- Job: carries the 5.4 kg battery of a small indoor robot and brings it out downward for exchange; fitters hold it in their hands.
- Datum: robot's centre on the floor, x left, y rear, z up, in mm.
- Above it, at z 34, are frame feet with M5 threads at (±84, ±52) and (±26, ±209).
- The battery tray stands in the middle, under a battery 122 wide and 196 from front to rear. Its straps use M4 screws at (±75, ±30), which reach 4.2 below z 34.
- Casters swivel within a radius of 48 about (±90, ±154), down to the floor.
- Floor sensors look down at (±54, ±209) through 8 mm openings. Their screws, 11 to either side, end 1 below z 34.
- Side plates at the same level begin at x ±96.
- The rear skirt's inside radius is 230 at this level; the plate should back it against kicks.
- The front skirt is a sprung bumper. Pushed right in, its inside stands 226.9 ahead of the datum at this level; the plate should back it there, but not stop it sooner.
- Nothing may hang below z 25.
- Jolts reach 3 g. Damp floors. 2,000 a year.

The plate must be flat, low and safe to hold, so it is cut by laser from 4 mm S235, zinc plated, with its edges broken.

Four millimetres take nearly six turns of M4 thread, so the strap screws need no nuts underneath. At 3 g the battery pulls with 160 N. Over the 168 mm between the inner screws, and the 196 mm of plate along the battery, that gives only 13 MPa.

The outline is a disc of radius 226.5 trimmed to 190 wide, which leaves 1 mm to the side plates, 3.5 to the rear skirt and 0.4 to the front skirt when that is pushed right in. Four round bays of radius 50 let the casters swivel and leave a neck 80 wide toward each end.

Eight 5.5 holes take the frame screws, whose low heads stay above z 25. The sensors get 9 mm sight holes, and 4.5 holes clear their screw ends.

The part in CadQuery (millimetres):

```python
"""Bottom plate. It carries the battery, and comes off downward with it on eight screws."""

import cadquery as cq

FAR = 600
SIDES = (1, -1)
CLEAR = {3: 3.4, 4: 4.5, 5: 5.5, 6: 6.6}
PLATE_R, PLATE_W, PLATE_Z, PLATE_T = 226.5, 190, 30, 4  # its rim backs the skirts
CASTER_X = 90
CASTER_Y = 154
CASTER_ROOM = 50
BRIDGE_TOE = 72
STRAP_X = 75
STRAP_Y = 30
BOTTOM_SCREWS = ((84, 52), (26, 209))
DROP_AT, DROP_SCREWS, DROP_SIGHT = (54, -209), 22, 8


def corners(w, h):
    return [(s * w / 2, t * h / 2) for t in SIDES for s in SIDES]


def paired(points):
    return [(s * x, y) for x, y in points for s in SIDES]


def fore_and_aft(points):
    return [(x, s * y) for s in SIDES for x, y in points]


BOTTOM_HOLES = fore_and_aft(paired(BOTTOM_SCREWS))
STRAP_HOLES = corners(2 * STRAP_X, 2 * STRAP_Y)
DROP_HOLES = paired([(DROP_AT[0] + s * DROP_SCREWS / 2, DROP_AT[1]) for s in SIDES])


def level(z):
    return cq.Workplane("XY", origin=(0, 0, z))


plate = (
    level(PLATE_Z).circle(PLATE_R).extrude(PLATE_T)
    .intersect(level(PLATE_Z).rect(PLATE_W, FAR).extrude(PLATE_T))
    .cut(
        level(PLATE_Z)
        .pushPoints(corners(4 * CASTER_X, 2 * CASTER_Y))
        .slot2D(2 * CASTER_X + 2 * CASTER_ROOM, 2 * CASTER_ROOM)
        .extrude(PLATE_T)
    )
    .cut(
        level(PLATE_Z)
        .pushPoints(corners(PLATE_W, 2 * PLATE_R))
        .rect(PLATE_W - 2 * BRIDGE_TOE - 4, 2 * CASTER_ROOM)
        .extrude(PLATE_T)
    )
    .edges("|Z")
    .filter(lambda e: BRIDGE_TOE < abs(e.Center().x) and abs(abs(e.Center().x) - CASTER_X) > 1)
    .fillet(4)
)

patterns = [
    (CLEAR[5], BOTTOM_HOLES),
    (4, STRAP_HOLES),
    (CLEAR[4], fore_and_aft(DROP_HOLES)),
    (DROP_SIGHT + 1, fore_and_aft(paired([DROP_AT]))),
]
for d, places in patterns:
    plate = plate.cut(level(PLATE_Z).pushPoints(places).circle(d / 2).extrude(PLATE_T))

result = plate
```
